This plate is the upper half of the clamp that holds four rotor arms in a small quadcopter, and it carries the electronics. Datum: centre of the flight boards, x sideways, y aft.

- Arm roots, 5 mm thick, bear on its underside. At full thrust each pushes up with about 70 N near (±21, ±22).
- Hardened M3 press nuts, made for sheet up to 90 HRB and with a 4.2 mm shank, sit on top at (±15.25, ±15.25) and (±20.5, 0). Screws from below pull on them.
- M3 screws pass into standoffs at (±14.7, ±27.5) and (±12.3, 72.5).
- A video unit, 30 x 29 mm and giving off up to 6 W, stands centred on (0, 51). Its M2 screws come from below at (±10, 41) and (±10, 61).
- Low mass matters. Outdoor use, dry.
- 2,000 a year.

The press nuts need a ductile metal that they can bite into, and the arms need a stiff clamp. A laminate would crack round the nuts. I choose 7075-T6, 2 mm thick, milled from sheet and anodised. At about 87 HRB it is too hard for ordinary press nuts, so only the hardened kind will do.

The arm's 70 N acts about 6 mm outside the nearest screws. Over some 15 mm of width that gives 70 × 6 / (15 × 2² / 6) = 42 MPa, far below yield at about 500 MPa.

The plate is 50 mm wide over the arm roots and narrows toward the tail, where it carries only the video unit and two standoffs. Nut holes are 4.2 mm, M3 holes 3.2 mm and M2 holes 2.2 mm.

Metal that does no work comes out. A 15 x 35.5 mm window under the video unit also lets air reach it. Three more windows lie in the middle and between the arm roots. Their corners have a 1.3 mm radius, so a small end mill cuts them in one pass round.

CAD program (build123d, mm):

```python
"""Rear plate."""

import math
from build123d import *

M3_CLEAR = 3.2
M2_CLEAR = 2.2
PRESS_NUT_HOLE = 4.2
REAR_T = 2
END_POST_X, END_POST_Y = 12.3, 72.5
MID_POST_X, MID_POST_Y = 14.7, 27.5
EAR = 3.7  # from the centre of a standoff's screw to the plate's edge
WAIST_X = 24.5  # this plate's half width between the arms, less 0.5
STACK = 30.5  # standard flight stack pattern, M3
WINDOW_R = 1.3
KEY_SCREW_X = 20.5
VIDEO_Y = 51
VIDEO_SCREWS = 20


def corners(x, y):
    return [(x, y), (-x, y), (-x, -y), (x, -y)]


def pair(x, y):
    return [(x, y), (-x, y)]


def both_sides(half):
    """A whole outline from its corners on the +x side."""
    return [*half, *((-x, y, r) for x, y, r in reversed(half) if x)]


def rounded(points):
    """A face through corners (x, y, radius)."""
    spots, bends = [Vector(x, y) for x, y, _ in points], []
    for k, (at, (_, _, r)) in enumerate(zip(spots, points)):
        back, on = (spots[k - 1] - at).normalized(), (spots[(k + 1) % len(spots)] - at).normalized()
        half = math.radians(back.get_angle(on)) / 2
        bends.append((at + back * (r / math.tan(half)), at + (back + on).normalized() * (r / math.sin(half) - r), at + on * (r / math.tan(half)), r))
    edges = []
    for (start, middle, end, r), after in zip(bends, bends[1:] + bends[:1]):
        if r:
            edges.append(Edge.make_three_point_arc(start, middle, end))
        if (after[0] - end).length > 1e-6:
            edges.append(Edge.make_line(end, after[0]))
    face = Face(Wire(edges))
    return face if face.normal_at().Z > 0 else -face


def window(points, r=WINDOW_R):
    return rounded([(x, y, r) for x, y in points])


def hexagon(x, y, wide, long, side):
    return window([(x, y - long / 2), (x + wide / 2, y - side / 2), (x + wide / 2, y + side / 2), (x, y + long / 2), (x - wide / 2, y + side / 2), (x - wide / 2, y - side / 2)])


STACK_SCREWS = corners(STACK / 2, STACK / 2)
MID_POSTS = corners(MID_POST_X, MID_POST_Y)
TAIL_POSTS = pair(END_POST_X, END_POST_Y)
KEY_SCREWS = pair(KEY_SCREW_X, 0)
VIDEO_FEET = [(x, VIDEO_Y + y) for x, y in corners(VIDEO_SCREWS / 2, VIDEO_SCREWS / 2)]
END_X, END_Y, MID_X, MID_Y = END_POST_X + EAR, END_POST_Y + EAR, MID_POST_X + EAR, MID_POST_Y + EAR

with BuildPart() as plate:
    with BuildSketch():
        add(rounded(both_sides([
            (6, -27, 4), (11, -MID_Y, 3), (MID_X, -MID_Y, 4), (22, -24, 8), (WAIST_X + 0.5, -9, 15), (WAIST_X + 0.5, 9, 15), (22, 21, 20), (19, 30, 30),
            (17.2, 41.5, 1), (15.2, 43.2, 1.3), (17, 45, 1), (16.4, 52.5, 1), (14.4, 54.2, 1.3), (16.2, 56, 1),
            (END_X, END_Y, 3.4), (8.8, END_Y, 3), (6, 72.5, 3)])))
        add(hexagon(0, VIDEO_Y, 15, 36, 26), mode=Mode.SUBTRACT)  # air to the video unit
        add(hexagon(0, 0, 13, 15, 7), mode=Mode.SUBTRACT)
        for end, last in ((1, 29), (-1, 24)):  # between the arm roots
            add(window([(x, end * y) for x, y in ((3, 13), (9.5, 20), (9.5, last), (-9.5, last), (-9.5, 20), (-3, 13))]), mode=Mode.SUBTRACT)
        with Locations(*MID_POSTS, *TAIL_POSTS):
            Circle(M3_CLEAR / 2, mode=Mode.SUBTRACT)
        with Locations(*STACK_SCREWS, *KEY_SCREWS):
            Circle(PRESS_NUT_HOLE / 2, mode=Mode.SUBTRACT)
        with Locations(*VIDEO_FEET):
            Circle(M2_CLEAR / 2, mode=Mode.SUBTRACT)
    extrude(amount=REAR_T)

result = plate.part
```
